This shell roofs a survey drone's body and carries the camera gimbal in its nose. Datum: under the rotors' middle, y to the nose, z from the floor, in mm.

- Below: the mid shell's edge at z 107, half width 58.5, tail at y −106, nose at y 146.
- M3 screws: on the frame (z 107) at (±46.5, −20 and 92); on the front yoke (z 119.5) at (±45.5, 132.5).
- Deck: two panels, 105 wide, y −98 to 182, meeting at y −46. Their underside is at z 140, on 3 mm sponge to be squeezed by 1.2. Rain falls on it. The front panel's M2.5 screws stand at (±40, 170) and (±43, −36), over pads that bear at z 139; the rear panel's 2.2 mm screws at (±45, −67), (±20, −90.5) and (±18, −53.5), in bosses that end at z 136.
- Gimbal: 0.18 kg, design for 5 g. Its four dampers are grooved for 1.5 sheet, 4.5 at the neck, and stand at x −9.5 and 30.5, y 176 and 202, z 108.5. Its stem, 26 wide about x 10.5, drops through the hood's floor at y 149.5 to 161.5.
- Cameras: 7 wide, at (±51, 208, 116), looking out at 45°.
- Safety button: oval, 13 × 7, at (0, 197, 134.3), leaning 34° toward the nose.
- Antennas: two foils, 40 × 10, flat inside the side walls at (±56.5, 45, 120).
- Status lamp: 3.8 wide, in the front panel at (47.5, 50); its leads reach down past the ledge.
- Keep clear: the yoke's ends, 54 long about y 125, up to z 135; the battery at the tail, 74.4 wide, up to z 129.6; the battery's tunnel, up to z 131.7, and just above it, at x 0, a 1.2 mm camera lead that crosses under the panel seam.

We build 60 a year.

Ledges, bosses and angled camera seats face many ways, and 60 a year can't pay for a mould with slides. I print it in PA12 powder with 1.5 mm walls and paint it.

The sponge sets the ledge: 140 − 1.8 puts its top at z 138.2. The ledge is 1.8 mm thick, and a beam 8 mm wide and 5.9 mm deep carries it across the panel seam.

The gimbal hangs 56 mm ahead of the yoke's screws. At 5 g that is 8.8 N × 56 mm = 0.5 N m, too much to leave to a thin skin. Two 2 mm webs, each with a short bulkhead, take it back to feet 3.5 mm thick on the yoke. The hood's floor is 1.5 mm, as the dampers' grooves ask.

The side windows are 55 mm long and the battery opening 76 mm wide, so neighbours pass despite print tolerance. The front panel's four screws get melted-in inserts in 7.5 mm bosses; the rear panel is screwed down from below, through six tabs.

The part in build123d (millimetres):

```python
"""Top shell. The grey rim and hood: it carries the covers, the corner cameras and the gimbal."""

import math
from build123d import *

WAIST_Z = 66  # seam of belly cover and mid shell, underside of the frame
SEAM_Z = 107  # seam of mid shell and top shell, top of the frame
RIM_Z = 141  # top of the grey shell
DECK_Z = 142  # top of the light cover
WALL = 1.5  # sintered shells
GAP = 0.2  # half a seam between two sintered pieces
PLAY = 0.4  # across a sintered hole and what is bonded in it
CLEAR = 0.5  # between a sintered or bent piece and what it passes
BODY_HALF, TAIL_Y, TAIL_R = 58.5, -106, 35
TAPER_LENGTH, TAPER_R = 50, 200
TOP_ROWS = [
    (SEAM_Z, BODY_HALF, TAIL_Y, 210, TAIL_R, 17, 3),
    (114, BODY_HALF, TAIL_Y, 213.5, TAIL_R, 17, 3),
    (121, BODY_HALF, TAIL_Y, 211.5, TAIL_R, 17, 3),
    (128, BODY_HALF, TAIL_Y, 206, TAIL_R, 17, 2.5),
    (134, BODY_HALF, TAIL_Y, 198.5, TAIL_R, 17, 2),
    (138, 57.5, -104.5, 192, 34, 17.5, 1),
    (RIM_Z, 54.5, -101, 185, 30, 18, 0.5),
]
COVER_HALF, COVER_TAIL, COVER_NOSE, COVER_SEAM_Y = 52.5, -98, 182, -46
COVER_TAIL_R, COVER_NOSE_R, COVER_T, COVER_GAP = 27, 16, 2, 0.4
COVER_Z = DECK_Z - COVER_T
COVER_SCREWS = [(-40, 170), (40, 170), (-43, -36), (43, -36)]
COVER_PAD = 1
GASKET_T = 3
GASKET_SQUEEZE = 1.2
LEDGE_Z, LEDGE_T, LEDGE_W = COVER_Z - GASKET_T + GASKET_SQUEEZE, 1.8, 4
SEAM_BEAM_W = 8
SEAM_BEAM_H = 5.9
STATUS_LAMP = (47.5, 50)
PANEL_SCREWS, PANEL_BOSS_Z = [(s * x, y) for x, y in ((45, -67), (20, -90.5), (18, -53.5)) for s in (-1, 1)], 136
BUTTON_AT, BUTTON_TILT, BUTTON_SIZE = (0, 197, 134.3), -34, (13, 7)
CORNER_CAMERA, CORNER_TURN = (51, 208, 116), 45
FACET_AT, FACET_NORMAL = (45.2, 202.2, 130.5), (0.53, 0.53, 0.67)
HOOD_FLOOR_Y, HOOD_FOOT_T, HOOD_WEB_X, HOOD_WEB_Y, HOOD_WEB_T = 141.5, 3.5, 49.5, 153, 2
FRONT_PIVOT = (70, 125)
YOKE_H = 28
FRONT_Z = SEAM_Z + YOKE_H / 2
YOKE_STEP = 1.5
END_PLATE_HALF = 27
FRAME_T = 1.5
FLOOR_Z = WAIST_Z + FRAME_T
FLANGE_SCREW_X, YOKE_SCREW_X = 46.5, 45.5
SHELL_SCREWS = [(s * FLANGE_SCREW_X, y) for s in (-1, 1) for y in (-20, 92)]
FRONT_YOKE_SCREWS = [(s * YOKE_SCREW_X, FRONT_PIVOT[1] + y) for s in (-1, 1) for y in (-7.5, 7.5)]
HOOD_SCREWS, HOOD_FOOT_Z = [(x, y) for x, y in FRONT_YOKE_SCREWS if y > FRONT_PIVOT[1]], FRONT_Z - YOKE_STEP
CLEAR_M3 = 3.4
FOOT_T = 2.5  # ears and feet that the flange screws clamp
GUIDE_FLOOR_T = 2
ROOF_PLAY = 0.6
HATCH_PLAY = 0.8
BATTERY_HALF = 37.2
BATTERY_H = 60
BATTERY_Z = FLOOR_Z + GUIDE_FLOOR_T + 0.05
BATTERY_TOP = BATTERY_Z + BATTERY_H
GUIDE_TOP = BATTERY_TOP + ROOF_PLAY + WALL
ANTENNA_Y = 45
ANTENNA_Z = 120
ANTENNA_X = 56.5
EYE_CAMERA_D = 7
EYE_CAMERA_FLANGE = 8.5
GIMBAL = (0, 200, 65)  # the middle of the pitch axis, about which camera and cradle balance
ROLL_X = 10.5  # the roll axis lies aside, where the pitch motor balances the camera
GM_D = 26
GM_H = 13
LINK_T = 3
LINK_BACK = 30.5
STEM_Y = GIMBAL[1] - LINK_BACK - LINK_T - GM_H
STEM_RIB = 8
DAMPER_Y = 189
DAMPER_SPAN = (40, 26)
DAMPER_NECK = 4.5
DAMPERS = [(ROLL_X + x * DAMPER_SPAN[0] / 2, DAMPER_Y + y * DAMPER_SPAN[1] / 2) for x in (-1, 1) for y in (-1, 1)]
HEADS = {"cap": {2: (3.8, 2), 2.5: (4.5, 2.5), 3: (5.5, 3)}, "button": {2.5: (4.7, 1.4), 3: (5.7, 1.65)}, "sunk": {2: (4.48, 1.24), 3: (6.72, 1.86)},
         "tapping": {2.2: (4.2, 1.83)}}
ADD, CUT = Mode.ADD, Mode.SUBTRACT
LOW = (Align.CENTER, Align.CENTER, Align.MIN)


def polar(r, degrees):
    return Vector(r * math.cos(math.radians(degrees)), r * math.sin(math.radians(degrees)))


def block(xs, ys, zs, mode=ADD):
    """A box between two values on each axis, in the open part."""
    with Locations((min(xs), min(ys), min(zs))):
        Box(*(abs(b - a) for a, b in (xs, ys, zs)), align=Align.MIN, mode=mode)


def posts(points, d, z0, z1, mode=ADD, plane=Plane.XY):
    """Bosses, or holes, from z0 to z1 above a plane, in the open part."""
    with Locations(*[plane.location * Pos(x, y, min(z0, z1)) for x, y in points]):
        Cylinder(d / 2, abs(z1 - z0), align=LOW, mode=mode)


def rounded(corners, plane=Plane.XY):
    """A sketch through corners (x, y, radius)."""
    with BuildSketch(plane) as sketch:
        Polygon(*[c[:2] for c in corners], align=None)
        for x, y, radius in corners:
            if radius:
                fillet(sketch.vertices().sort_by_distance((x, y))[0], radius)
    return sketch.sketch


def both_sides(corners):
    return corners + [(-x, y, r) for x, y, r in reversed(corners)]


def plan(z, half, tail, nose, tail_r, nose_r, taper=0):
    """The fuselage's outline at one height."""
    knee = [(half, nose - TAPER_LENGTH, TAPER_R)] if taper else []
    return rounded(both_sides([(half, tail, tail_r), *knee, (half - taper, nose, nose_r)]), Plane.XY.offset(z))


def cover_plan(z, grow=0):
    return plan(z, COVER_HALF + grow, COVER_TAIL - grow, COVER_NOSE + grow, COVER_TAIL_R + grow, COVER_NOSE_R + grow)


def even(rows, count, sizes=4):
    """Rows at even steps, on curves through the given ones that never overshoot them."""
    steps = [math.hypot(b[0] - a[0], max(abs(v - u) for u, v in zip(a[1:sizes], b[1:sizes]))) for a, b in zip(rows, rows[1:])]
    rates = [[(v - u) / h for u, v in zip(a, b)] for a, b, h in zip(rows, rows[1:], steps)]
    slopes = [rates[0], *([2 * p * q / (p + q) if p * q > 0 else 0 for p, q in zip(a, b)] for a, b in zip(rates, rates[1:])), rates[-1]]
    out = []
    for i in range(count):
        s, k = i * sum(steps) / (count - 1), 0
        while k < len(steps) - 1 and s > steps[k]:
            s, k = s - steps[k], k + 1
        t, h = s / steps[k], steps[k]
        out.append(tuple(round((1 + 2 * t) * (1 - t) ** 2 * a + t * (1 - t) ** 2 * h * p + t * t * (3 - 2 * t) * b + t * t * (t - 1) * h * q, 6)
                         for a, b, p, q in zip(rows[k], rows[k + 1], slopes[k], slopes[k + 1])))
    return out


def skin(rows, count=9):
    return [plan(*row) for row in even(rows, count)]


def room(rows, shift=0, below=1, above=1):
    """The rows of a shell's inside: one wall in, moved up by shift, and run on past the ends."""
    inner = [(z + shift, half - WALL, tail + WALL, nose - WALL, r0 - WALL, r1 - WALL, taper) for z, half, tail, nose, r0, r1, taper in rows]
    return [(inner[0][0] - below, *inner[0][1:]), *inner[1:-1], (inner[-1][0] + above, *inner[-1][1:])]


def corner_plane(side):
    """The seat of a corner camera; its z looks outward."""
    way = polar(1, CORNER_TURN)
    return Plane((side * CORNER_CAMERA[0], *CORNER_CAMERA[1:]), x_dir=(0, 0, 1), z_dir=(side * way.X, way.Y, 0))


def facet_plane(side):
    return Plane((side * FACET_AT[0], *FACET_AT[1:]), z_dir=(side * FACET_NORMAL[0], *FACET_NORMAL[1:]))


BUTTON_PLANE = Plane(Location(BUTTON_AT, (BUTTON_TILT, 0, 0)))


def panel_tabs():
    """For each screw of the rear panel: the way to the nearest ledge, and how far off it lies."""
    ways = lambda x, y: [(90 - math.copysign(90, x), COVER_HALF - LEDGE_W - abs(x)), (270, y - COVER_TAIL - LEDGE_W), (90, COVER_SEAM_Y - SEAM_BEAM_W / 2 - y)]
    return [min(ways(x, y), key=lambda way: way[1]) for x, y in PANEL_SCREWS]


with BuildPart() as inside:
    (z, half, tail, nose, *corners), *upper = room(TOP_ROWS, shift=-1, above=0)
    loft(skin([(z, half, tail, nose - WALL, *corners), *upper], 11))  # set back at the chin, where the wall leans out
    block((-80, 80), (-120, 230), (LEDGE_Z - LEDGE_T, 150), CUT)
    block((-80, 80), (HOOD_FLOOR_Y, 230), (100, SEAM_Z + WALL), CUT)
    for side in (-1, 1):
        with Locations(facet_plane(side).offset(-WALL)):
            Box(80, 80, 20, align=LOW, mode=CUT)
        posts([(0, 0)], EYE_CAMERA_D + 4, -7, 5, CUT, corner_plane(side))
        block((side * ANTENNA_X, side * 60), (ANTENNA_Y - 22, ANTENNA_Y + 22), (ANTENNA_Z - 6, ANTENNA_Z + 6), CUT)
        # a web and a bulkhead that carry the hood on the front yoke
        web = (side * HOOD_WEB_X, side * (HOOD_WEB_X + HOOD_WEB_T))
        block(web, (HOOD_SCREWS[0][1] - 4, HOOD_FLOOR_Y), (HOOD_FOOT_Z, 150), CUT)
        block(web, (HOOD_FLOOR_Y, HOOD_WEB_Y), (100, 150), CUT)
        block((web[0], side * 60), (HOOD_WEB_Y, HOOD_WEB_Y + HOOD_WEB_T), (100, 150), CUT)
    with BuildSketch(BUTTON_PLANE.offset(-3)):
        SlotOverall(BUTTON_SIZE[0] + 4, BUTTON_SIZE[1] + 4)
    extrude(amount=8, mode=CUT)
with BuildPart() as shell:
    loft(skin(TOP_ROWS, 11))
    for side in (-1, 1):
        with Locations(facet_plane(side)):
            Box(80, 80, 20, align=LOW, mode=CUT)
    add(inside.part, mode=CUT)
    # recess and opening for the covers
    extrude(cover_plan(LEDGE_Z, COVER_GAP), 5, mode=CUT)
    extrude(cover_plan(LEDGE_Z - 4, -LEDGE_W), 5, mode=CUT)
    posts([STATUS_LAMP], 4.6, LEDGE_Z - 3, LEDGE_Z + 1, CUT)
    posts(SHELL_SCREWS, HEADS["button"][3][0] + CLEAR, LEDGE_Z - 3, LEDGE_Z + 1, CUT)  # lets each screw and its driver by
    # a beam under the cross seam, notched for the upward camera's lead
    block((-ANTENNA_X - 0.7, ANTENNA_X + 0.7), (COVER_SEAM_Y - SEAM_BEAM_W / 2, COVER_SEAM_Y + SEAM_BEAM_W / 2), (LEDGE_Z - SEAM_BEAM_H, LEDGE_Z - LEDGE_T))
    block((-COVER_HALF, COVER_HALF), (COVER_SEAM_Y - SEAM_BEAM_W / 2, COVER_SEAM_Y + SEAM_BEAM_W / 2), (LEDGE_Z - LEDGE_T, LEDGE_Z))
    block((-1.5, 1.5), (COVER_SEAM_Y - SEAM_BEAM_W, COVER_SEAM_Y + SEAM_BEAM_W), (GUIDE_TOP, LEDGE_Z - SEAM_BEAM_H + 2), CUT)
    # bosses for the cover's inserts, tabs for the rear panel, feet on the frame
    boss_top = COVER_Z - COVER_PAD
    posts(COVER_SCREWS, 7.5, boss_top - 7.5, boss_top)
    for x, y in COVER_SCREWS:
        block((x, math.copysign(ANTENNA_X + 0.7, x)), (y - 2, y + 2), (boss_top - 7.5, boss_top - 3.5))
        block((x, math.copysign(COVER_HALF, x)), (y - 2, y + 2), (boss_top - 3.5, LEDGE_Z - 0.2))
    posts(COVER_SCREWS, 3.5, boss_top - 6.3, boss_top, CUT)
    tab = (PANEL_BOSS_Z - 2, PANEL_BOSS_Z)
    posts(PANEL_SCREWS, 8, *tab)
    for (x, y), (along, ledge) in zip(PANEL_SCREWS, panel_tabs()):
        for start, zs in ((0, tab), (ledge, (PANEL_BOSS_Z, LEDGE_Z - 0.5))):
            with Locations(Location((x, y, zs[0]), (0, 0, along))), Locations((start, 0, 0)):
                Box(ledge + LEDGE_W + 2 - start, 8, zs[1] - zs[0], align=(Align.MIN, Align.CENTER, Align.MIN))
    posts(SHELL_SCREWS, 8, SEAM_Z, SEAM_Z + FOOT_T)
    for x, y in SHELL_SCREWS:
        block((x, math.copysign(BODY_HALF - 0.8, x)), (y - 4, y + 4), (SEAM_Z, SEAM_Z + FOOT_T))
        gusset = [(math.copysign(v, x), z, 0) for v, z in ((FLANGE_SCREW_X + 4, SEAM_Z + 1), (BODY_HALF - 0.8, SEAM_Z + 1), (BODY_HALF - 0.8, SEAM_Z + 16))]
        extrude(rounded(gusset, Plane.XZ.offset(-y)), 1, both=True)
    posts(PANEL_SCREWS, 2.5, PANEL_BOSS_Z - 3, PANEL_BOSS_Z, CUT)
    posts(SHELL_SCREWS, CLEAR_M3, SEAM_Z, SEAM_Z + FOOT_T, CUT)
    for x, y in HOOD_SCREWS:
        block((x - math.copysign(4, x), math.copysign(HOOD_WEB_X + 1, x)), (y - 4, HOOD_FLOOR_Y + HOOD_WEB_T), (HOOD_FOOT_Z, HOOD_FOOT_Z + HOOD_FOOT_T))
        block((x - math.copysign(4, x), math.copysign(HOOD_WEB_X + 1, x)), (HOOD_FLOOR_Y, HOOD_FLOOR_Y + HOOD_WEB_T), (SEAM_Z + 1, HOOD_FOOT_Z))
    posts(HOOD_SCREWS, CLEAR_M3 + GAP, HOOD_FOOT_Z, HOOD_FOOT_Z + HOOD_FOOT_T, CUT)
    # windows for the front yoke, the battery, the cameras and the button
    for side in (-1, 1):
        block((side * 55.5, side * 62), (FRONT_PIVOT[1] - END_PLATE_HALF - CLEAR, FRONT_PIVOT[1] + END_PLATE_HALF + CLEAR), (100, SEAM_Z + YOKE_H + CLEAR), CUT)
        posts([(0, 0)], EYE_CAMERA_D + PLAY, -10, 0, CUT, corner_plane(side))
        posts([(0, 0)], EYE_CAMERA_FLANGE + 0.5, 0, 5, CUT, corner_plane(side))
    block((-BATTERY_HALF - HATCH_PLAY, BATTERY_HALF + HATCH_PLAY), (-110, -95), (100, BATTERY_TOP + HATCH_PLAY), CUT)
    with BuildSketch(BUTTON_PLANE.offset(-1)):
        SlotOverall(BUTTON_SIZE[0] + 2 * PLAY, BUTTON_SIZE[1] + 2 * PLAY)
    extrude(amount=5, mode=CUT)
    posts([(0, 0)], 6 + PLAY, -4, 0, CUT, BUTTON_PLANE)
    # the hood's floor: a notch for the gimbal's stem, holes for its dampers
    block((ROLL_X - GM_D / 2 - 2, ROLL_X + GM_D / 2 + 2), (HOOD_FLOOR_Y - 1, STEM_Y + STEM_RIB + 2), (100, SEAM_Z + 3), CUT)
    posts(DAMPERS, DAMPER_NECK, SEAM_Z, SEAM_Z + WALL, CUT)

result = shell.part
```
